A small strain wave reducer needs its fixed gear, 3,000 a year: 102 teeth round a 100-tooth flexible gear of module 0.2032, whose teeth are 0.3 mm thick with 12-degree flanks, and whose 20.7 mm tip circle is sprung out and in by 0.15 mm at the rear and 0.21 mm at the mouth, for 6.1 N m at worst. Measured forward from its seat on the bearing's inner ring, the flexible teeth span 0 to 2.8 mm, and the motor's face, with a 30 mm register, lies at 3 mm. The inner ring offers a ground 22.4 mm bore, free 2.5 mm deep, with an O-ring at its mouth, and on a 26.2 mm circle a 1 mm pin standing 1.3 mm up at 45 degrees, four M1.6 threads from 0 degrees for 3 mm screws with 2.8 x 0.8 mm heads, and eight from 22.5 degrees for the motor's bolts.

The teeth must run true with the bearing, so they and the spigot are tied together in manufacture. The ring is turned from tempered 42CrMo4 tube and broached right through; both pilots and the seat are then ground on an arbor in the teeth.

Tips at 20.5 mm and roots at 21.2 mm give 0.25 to 0.31 mm of engagement on the long axis, with 0.04 mm left at the roots, and 0.05 mm of clearance on the short axis. Behind the teeth the bore opens to 21.4 mm, 0.2 mm clear of the sprung tips.

The 2.2 mm spigot is 0.005 mm under its bore, and is also the O-ring's inner wall. Four pockets, 3.2 mm wide and 1.8 mm deep, sink the screw heads 1 mm below the face and leave a 1.2 mm floor, so 1.8 mm of thread reaches the inner ring. The pin's hole is 1.2 mm wide, so the pin only clocks the gear and leaves centring to the spigot.

The model, in CadQuery:

```python
"""Circular spline, built about z: its seat on the inner ring is at z = 8.5, and the motor's face at z = 11.5."""

from math import asin, cos, degrees, radians, sin, tan
import cadquery as cq

FRONT_Z = 11.5
EDGE = 0.15
LEAD_IN = 0.3
M1_6_CLEAR = 1.8
DRILL_POINT = 118
FLEX_TEETH = 100
SPLINE_TEETH = FLEX_TEETH + 2
PITCH_D = 20.32  # size 8 is 0.8 inch: module 0.2032
SPLINE_PITCH_D = PITCH_D * SPLINE_TEETH / FLEX_TEETH
PRESSURE_ANGLE = 12  # of the tangent
SPLINE_TOOTH_T, SPLINE_ARC_R = 0.336, 0.15
SPLINE_TIP_D, SPLINE_ROOT_D = 20.5, 21.2
SPLINE_D = 30  # h6 pilot for the motor's housing
SPLINE_W = 3
SPLINE_Z = FRONT_Z - SPLINE_W
SPLINE_PCD = 26.2
SPLINE_SINK = 2.3
SPLINE_POCKET_W, SPLINE_POCKET_DEPTH = 3.2, 1.8
SPLINE_PILOT_D, SPLINE_PILOT_H = 22.4, 2.2
PILOT_PLAY = 0.005  # H5/h4, both ground: the teeth stand within 0.008 of the bearing's axis
BARREL_WAY_D = 21.4  # room for the flexing barrel
BOLTS = 8
SCREWS = 4
HALF_STEP = 180 / BOLTS
PIN_CLEAR, PIN_ROOM = 1.2, 0.3
SPLINE_PIN_L, SPLINE_PIN_Z, SPLINE_PIN_ANGLE = 4, 5.8, 45  # clocks the circular spline
SPLINE_PIN_DEPTH = SPLINE_PIN_Z + SPLINE_PIN_L + PIN_ROOM - SPLINE_Z


def polar(r, angle):
    return r * cos(radians(angle)), r * sin(radians(angle))


def spaced(count, start=0):
    return [start + 360 * k / count for k in range(count)]


def turned(*corners):
    """A turned piece, from the corners (diameter, z) of half its section."""
    return (
        cq.Workplane("XZ")
        .polyline([(d / 2, z) for d, z in corners])
        .close()
        .revolve(360, (0, 0, 0), (0, 1, 0))
    )


def rotated(point, angle):
    c, s = polar(1, angle)
    return cq.Vector(point.x * c - point.y * s, point.x * s + point.y * c)


def tooth_form(count, pitch_d, thickness, root_d, tip_d, arc_r, start):
    """Nine points a tooth: foot, pitch point, middle and end of the tip's arc, the same down the other flank, and the root."""
    side = 1 if tip_d > root_d else -1

    def normal(angle):
        return cq.Vector(side * sin(radians(angle)), cos(radians(angle)))

    pitch, across, gap = cq.Vector(pitch_d / 2, thickness / 2), normal(PRESSURE_ANGLE), cq.Vector(*polar(1, 180 / count))
    centre, root = pitch - across * arc_r, gap * (root_d / 2)
    tip_angle = degrees(asin(side * (tip_d / 2 - centre.x) / arc_r))
    root_r = (root - pitch).dot(across) / (1 - side * gap.dot(across))
    flank = [root + (gap * side - across) * root_r, pitch,
             centre + normal((PRESSURE_ANGLE + tip_angle) / 2) * arc_r, centre + normal(tip_angle) * arc_r]
    tooth = [cq.Vector(point.x, -point.y) for point in flank] + flank[::-1] + [root]
    return [[rotated(point, angle) for point in tooth] for angle in spaced(count, start)]


def circular_spline_teeth():
    return tooth_form(SPLINE_TEETH, SPLINE_PITCH_D, SPLINE_TOOTH_T, SPLINE_ROOT_D, SPLINE_TIP_D, SPLINE_ARC_R, 180 / SPLINE_TEETH)


def tooth_edges(teeth):
    for tooth, following in zip(teeth, teeth[1:] + teeth[:1]):
        points = tooth + following[:1]
        for k in (0, 3, 6):
            yield cq.Edge.makeLine(*points[k:k + 2])
            yield cq.Edge.makeThreePointArc(*points[k + 1:k + 4])


def toothed_disc(teeth, height):
    outline = cq.Wire.assembleEdges(list(tooth_edges(teeth)))
    return cq.Workplane(obj=cq.Solid.extrudeLinear(outline, [], cq.Vector(0, 0, height)))


def drill_point(d):
    return d / 2 / tan(radians(DRILL_POINT / 2))


def drilled(d, depth):
    """The room that a twist drill leaves under z = 0."""
    return turned((0, 0), (0, -depth - drill_point(d)), (d, -depth), (d, 0))


foot = SPLINE_Z - SPLINE_PILOT_H
pilot = SPLINE_PILOT_D - PILOT_PLAY
pin_hole = (
    drilled(PIN_CLEAR, SPLINE_PIN_DEPTH)
    .rotate((0, 0, 0), (1, 0, 0), 180)
    .translate((*polar(SPLINE_PCD / 2, SPLINE_PIN_ANGLE), SPLINE_Z))
)
front = cq.Workplane("XY", origin=(0, 0, FRONT_Z))

spline = turned(
    (BARREL_WAY_D, foot), (pilot - 2 * LEAD_IN, foot), (pilot, foot + LEAD_IN), (pilot, SPLINE_Z),
    (SPLINE_D - 2 * EDGE, SPLINE_Z), (SPLINE_D, SPLINE_Z + EDGE),
    (SPLINE_D, FRONT_Z), (PITCH_D, FRONT_Z), (PITCH_D, SPLINE_Z + LEAD_IN), (BARREL_WAY_D, SPLINE_Z))

# U-shaped pockets round the holes of a bolt circle, open to the rim
spline = (
    spline.copyWorkplane(front)
    .polarArray((SPLINE_PCD + SPLINE_POCKET_W) / 2, 0, 360, SCREWS)
    .slot2D(2 * SPLINE_POCKET_W, SPLINE_POCKET_W)
    .cutBlind(-SPLINE_POCKET_DEPTH)
)
rim = spline.faces(">Z").val().outerWire().Edges()
spline = spline.newObject(rim).chamfer(LEAD_IN)

spline = (
    spline.copyWorkplane(front)
    .polarArray(SPLINE_PCD / 2, 0, 360, SCREWS)
    .hole(M1_6_CLEAR)
    .copyWorkplane(front)
    .polarArray(SPLINE_PCD / 2, HALF_STEP, 360, BOLTS)
    .cskHole(M1_6_CLEAR, SPLINE_SINK, 90)
    .cut(pin_hole)
    .cut(toothed_disc(circular_spline_teeth(), FRONT_Z))
)

result = spline
```
